This deck carries a power converter and its cooling fan inside a quadcopter, about 0.6 kg in all. From the centre of its upper face: M3 posts clamp it on a 116 mm square; the converter, 61 × 117 mm with its length along y, has M3 threads at 50.8 × 106.7 mm; and cooling fins stand 17.5 to 45.5 mm above the face. The fan is 60 mm square with a 57 mm bore and M4 holes on a 50 mm square, and blows along +y; an air duct bolts up behind it at y = -72. M3 holes are also needed at (46, ±18) for a fuse holder, (±35, 44) for the duct, and (-37.1, 14.2) and (-56.9, -4.2) for a resistor. Ten are built a year.

The converter needs a level floor and the fan an upright wall, square to each other. One piece of 1.52 mm 5052 sheet gives both with a single bend, and saves a bracket and its screws.

The floor is 128 mm square, 6 mm beyond the posts' axes. A tongue 66 mm wide runs out to y = -70 and turns up on a 2 mm inside radius, which puts the wall's inner face at y = -72, where the duct bolts on.

The fan's axis is 32.5 mm above the floor, within 1 mm of the fins' middle. That height also keeps the fan's lower edge 0.5 mm clear of the bend. The wall has the fan's full 57 mm bore, so it doesn't choke the flow. The bore's lower edge comes within 2 mm of the bend, where folding would pull it out of shape and lift the wall's face, so the bore is milled after the sheet is bent, centred on the fan's four screw holes. That takes a second clamping, which is little work for ten decks a year.

A 44 × 84 mm window under the converter saves 15 g and leaves a rim at least 8 mm wide for it to stand on.

The part in CadQuery (millimetres):

```python
"""Power deck. z = 0 is the floor's underside, 1.52 mm below the upper face that the brief measures from."""

import cadquery as cq

CLEAR_M3 = 3.4
CLEAR_M4 = 4.5
THIN = 1.52
CENTRE_PLATE = 128
PLATE_CORNER = 6
DECK_POSTS = 116
FLANGE_W, FLANGE_H, FLANGE_FROM, FLANGE_BEND_R = 66, 66, 70, 2
BRICK_WINDOW = (44, 84)
BRICK, BRICK_HOLES = (61, 117, 13), (50.8, 106.7)  # full brick
FUSE_X = 46
FUSE_SCREW_PITCH = 36
FAN_P = 50
FAN_BORE = 57
FAN_H = 34  # its axis above the deck's underside, in the middle of the fins
FAN_Y = -(FLANGE_FROM + FLANGE_BEND_R + THIN)
SHROUD_PLAY = 0.5
SHROUD_W = BRICK[0] + 2 * SHROUD_PLAY
SHROUD_FOOT = 8
SHROUD_FOOT_Y = 44
SHROUD_FEET = [(i * (SHROUD_W + SHROUD_FOOT) / 2, SHROUD_FOOT_Y) for i in (1, -1)]
RESISTOR_AT = (-47, 5)
RESISTOR_HOLES = (19.8, 18.3)
RESISTOR_EARS = [(i * RESISTOR_HOLES[0] / 2, i * RESISTOR_HOLES[1] / 2) for i in (1, -1)]


def grid(x, y):
    return [(i * x / 2, j * y / 2) for i in (1, -1) for j in (1, -1)]


RESISTOR_SCREWS = [(RESISTOR_AT[0] + x, RESISTOR_AT[1] + y) for x, y in RESISTOR_EARS]
FUSE_SCREWS = [(FUSE_X, j * FUSE_SCREW_PITCH / 2) for j in (1, -1)]


def power_deck_floor():
    plate = cq.Workplane("XY").rect(CENTRE_PLATE, CENTRE_PLATE).extrude(THIN).edges("|Z").fillet(PLATE_CORNER)
    tongue = cq.Workplane("XY").center(0, -FLANGE_FROM / 2).rect(FLANGE_W, FLANGE_FROM).extrude(THIN)
    window = cq.Workplane("XY").rect(*BRICK_WINDOW).extrude(THIN).edges("|Z").fillet(PLATE_CORNER)
    screws = (
        cq.Workplane("XY")
        .pushPoints(
            [*grid(DECK_POSTS, DECK_POSTS), *grid(*BRICK_HOLES), *FUSE_SCREWS, *SHROUD_FEET, *RESISTOR_SCREWS]
        )
        .circle(CLEAR_M3 / 2)
        .extrude(THIN)
    )
    return plate.union(tongue).cut(window).cut(screws)


def fan_flange():
    """The upright flange, with z = 0 at the deck's underside."""
    flange = (
        cq.Workplane("XZ", origin=(0, FAN_Y, FLANGE_BEND_R + THIN))
        .rect(FLANGE_W, FLANGE_H - FLANGE_BEND_R - THIN, centered=(True, False))
        .extrude(-THIN)
        .edges("|Y")
        .edges(">Z")
        .fillet(PLATE_CORNER)
    )
    fan = (
        cq.Workplane("XZ", origin=(0, FAN_Y, FAN_H))
        .circle(FAN_BORE / 2)  # milled after bending: its edge is 2 mm from the bend
        .rarray(FAN_P, FAN_P, 2, 2)
        .circle(CLEAR_M4 / 2)
        .extrude(-THIN)
    )
    return flange.cut(fan)


bend = (
    cq.Workplane("XZ", origin=(0, -FLANGE_FROM, 0))
    .rect(FLANGE_W, THIN, centered=(True, False))
    .revolve(90, (0, THIN + FLANGE_BEND_R, 0), (-1, THIN + FLANGE_BEND_R, 0))
)

result = power_deck_floor().union(bend).union(fan_flange())
```
